Guests should recognise our delivery robot by a green emblem that lights up on its door. Design the emblem itself.

It lies on the flat front of an opal frame, a lozenge about 109 mm wide and 55 mm high, with ends about 25 mm high. The frame is lit from behind, and at least 8 mm of it must stay visible all round as a bright border. Nothing stands in front of it.

The emblem carries no load beyond a wiping cloth and curious fingers, so it should have no sharp points. It needs to stay flat and keep its colour under hotel cleaners. One per robot, 1,000 a year.

A flat, coloured shape that lets light through is simplest as a cut sheet. Translucent green acrylic is coloured right through, so wiping can't wear the colour off. The laser leaves a clean edge and needs no tool. It also leaves stress in that edge, which would craze under cleaners with alcohol, so the cut emblems are annealed before bonding: two hours at 80 °C, lying flat, then cooled slowly.

The outline repeats the frame's lozenge at a smaller size: 78 × 34 mm, with ends 14 mm high. That leaves a border of about 15 mm at the ends and 10 mm above and below, more than the 8 mm asked.

The corners at the ends are rounded to 6 mm, and the blunt ones above and below to 25 mm, so no point catches a cloth.

At 1.5 mm it lies flat and stands only slightly above the frame. It has no holes or pins; it is bonded over its whole back. It is symmetrical both ways, so it can't be fitted upside down.

The model, in CadQuery:

```python
"""Badge."""

import cadquery as cq

BADGE_OUTLINE = [(9, -17), (39, -7), (39, 7), (9, 17)]


def symmetric(half):
    return [*half, *[(-u, v) for u, v in reversed(half)]]


result = (
    cq.Workplane("XY")
    .polyline(symmetric(BADGE_OUTLINE))
    .close()
    .extrude(1.5)
    .edges("|Z and (<X or >X)")
    .fillet(6)
    .edges("|Z and (<Y or >Y)")
    .fillet(25)
)
```
